The moving half of a dry scroll vacuum pump: it circles at 4 mm radius, 1,800 rpm, without turning.

Datum: the plate's front face, on the crank pin's axis.
- Fixed scroll: channel 12.65 mm wide, of half circles at 17 mm pitch, centreline out to radius 78; floor at +36.3. Keep 0.15 mm at the flanks, 0.3 at the tips.
- The tip carries a 2.2 × 2 mm seal on sponge 2.4 wide and 2 high, squeezed 25%.
- Two bearings, 47 × 14, from −42.3 to −14.3, their outer rings clamped by a plate on four M4 screws at radius 28.5. A 27 mm washer reaches −9.3.
- Bellows flange at −12: 96 mm bore, 158 outside, six M4 on a 146 circle, 6 mm pin, O-ring 105 × 2.5.
- Chamber radius 98; gas enters past the rim, into the channel's mouth, which runs on 75° beyond the wall's outer end.
- 1 bar across the walls, 1,000 N forward, 70 °C.
- 3,000 a year.

The part must be light, gas-tight and true, so it is forged 6061-T6, then milled and hard anodised. Forging leaves no pores for the cutter to open.

The channel fixes the wall: 12.65 − 2 × (4 + 0.15) = 4.35 mm, 36 high. One bar bends its root with 0.1 × 36²/2 ÷ (4.35²/6) = 21 MPa. The tip groove is 2.4 wide and 3.2 deep, so seal and sponge have 3.5 mm. Pinch points every 50 mm keep the seal in.

The plate is 9 mm thick and 92 in radius, which leaves 2 mm to the chamber at full swing. A flat 78 mm from the centre lets gas into the spiral.

Behind, a 12 mm thick land takes the bellows flange, its O-ring groove and a 95.9 mm centring step. The boss has a 46.95 mm seat for shrunk-in bearings. It is 27.7 mm deep, so they stand 0.3 proud and the plate clamps them. A pocket clears the washer by 1 mm.

CAD program (CadQuery, mm):

```python
"""Orbiting scroll."""

import cadquery as cq
from math import cos, radians, sin


def polar(r, angles):
    return [(r * cos(radians(a)), r * sin(radians(a))) for a in angles]


PITCHES = {3: 0.5, 4: 0.7, 5: 0.8, 6: 1, 8: 1.25, 24: 1.5, 58: 1.5}
SPIGOT_SLIP = 0.1
PRESS = 0.05  # the bearings' outer rings are shrunk in and stay tight when hot; the aluminium gives, so they lose only 0.02 of their extra play
PIN_SLIP = 0.03
BELLOWS_RING = (105, 2.5, 106.5, 3.3, 1.9)
ORBIT, PITCH, WALL_H, OUTER_R, HALF_TURNS = 4, 17, 36, 78, 8.5
FLANK_GAP = 0.15
WALL = PITCH / 2 - ORBIT - FLANK_GAP
TIP_GROOVE_W = 2.4
TIP_GROOVE_DEPTH = 3.2
PINCH_W, PINCH_R, PINCH_STEP = 2.12, 1.5, 50  # pinch points keep the seals in
PLATE_R, PLATE_T, LAND_R, LAND_T, BOSS_R, BOSS_L = 92, 9, 79, 12, 33, 42
GAS_FLAT, GAS_FLAT_ANGLE = 78, 145
CRANK_BEARING = (20, 47, 14)
NIP = 0.3  # the two bearings stand out of their seat, so that the retaining plate clamps even the narrowest
CRANK_SEAT_L = 2 * CRANK_BEARING[2] - NIP
WASHER_T = 5
RETAINER_SCREWS = polar(28.5, (45, 135, 225, 315))
BELLOWS_ID = 96
FRONT_COLLAR_SCREWS = polar(73, range(30, 360, 60))
FRONT_PILOT_D = BELLOWS_ID - SPIGOT_SLIP
FRONT_PILOT_L = 2
FRONT_PIN = (73, 0)
CLOCK_PIN_D = 6


def spin(outline):
    """Revolves (r, z) about z."""
    return cq.Workplane("XZ").polyline(outline).close().revolve(360, (0, 0), (0, 1))


def holes(body, plane, places, d, depth):
    """Holes sunk into the face that the plane lies on."""
    return body.copyWorkplane(cq.Workplane(plane)).pushPoints(places).hole(d, depth)


def tapped(body, plane, places, m, depth):
    body = holes(body, plane, places, m, depth)
    return holes(body, plane, places, m - PITCHES[m], depth + 2 * PITCHES[m])


def ring_groove(body, plane, ring):
    inside, width, depth = ring[2:]
    groove = cq.Workplane(plane).circle(inside / 2 + width).circle(inside / 2).extrude(-depth)
    return body.cut(groove)


def under(z):
    """A face that looks down; its y runs the other way."""
    return cq.Plane((0, 0, z), (1, 0, 0), (0, 0, -1))


def spiral_line():
    """The middle of the orbiting wall, from the inside outward."""
    arcs = []
    for k in range(int(HALF_TURNS), -1, -1):
        start, end = max(0, 180 * (k + 1 - HALF_TURNS)), 180
        angles = [k % 2 * 180 - a for a in (start, (start + end) / 2, end)]
        points = [cq.Vector(k % 2 * PITCH / 2 + x, y, 0) for x, y in polar(OUTER_R - k * PITCH / 2, angles)]
        arcs.append(cq.Edge.makeThreePointArc(*points))
    return cq.Wire.assembleEdges(arcs)


def spiral(width, height):
    return cq.Workplane().add(spiral_line()).toPending().offset2D(width / 2).extrude(height)


def tip_groove():
    """The groove of a tip seal with its pinch points."""
    line, aside = spiral_line(), PINCH_W / 2 + PINCH_R
    length = line.Length()
    shares = [s / length for s in range(10, int(length) - 25, PINCH_STEP)]
    places = [line.positionAt(u) + line.tangentAt(u).cross(cq.Vector(0, 0, way)) * aside for u in shares for way in (-1, 1)]
    pinches = cq.Workplane().pushPoints(places).circle(PINCH_R).extrude(TIP_GROOVE_DEPTH)
    return spiral(TIP_GROOVE_W, TIP_GROOVE_DEPTH).cut(pinches)


floor, seat, pilot, step = CRANK_SEAT_L - BOSS_L, (CRANK_BEARING[1] - PRESS) / 2, FRONT_PILOT_D / 2, -LAND_T - FRONT_PILOT_L
part = spin([(0, 0), (PLATE_R, 0), (PLATE_R, -PLATE_T), (LAND_R + 3, -PLATE_T), (LAND_R, -LAND_T), (pilot, -LAND_T), (pilot, step), (BOSS_R + 2, step), (BOSS_R, step - 2),
             (BOSS_R, -BOSS_L), (seat + 0.5, -BOSS_L), (seat, 1 - BOSS_L), (seat, floor), (20, floor), (20, floor + WASHER_T + 1), (0, floor + WASHER_T + 1)])

# gas passes this flat into the channel
beyond_flat = (
    cq.Workplane()
    .box(20, 200, 2 * BOSS_L)
    .translate((GAS_FLAT + 10, 0, 0))
    .rotate((0, 0, 0), (0, 0, 1), GAS_FLAT_ANGLE)
)
part = part.cut(beyond_flat)

part = part.union(spiral(WALL, WALL_H))
part = part.cut(tip_groove().translate((0, 0, WALL_H - TIP_GROOVE_DEPTH)))
part = ring_groove(part, under(-LAND_T), BELLOWS_RING)
part = tapped(part, under(-LAND_T), FRONT_COLLAR_SCREWS, 4, 7.2)
part = holes(part, under(-LAND_T), [FRONT_PIN], CLOCK_PIN_D + PIN_SLIP, 7.5)
part = tapped(part, under(-BOSS_L), RETAINER_SCREWS, 4, 11)

result = part
```
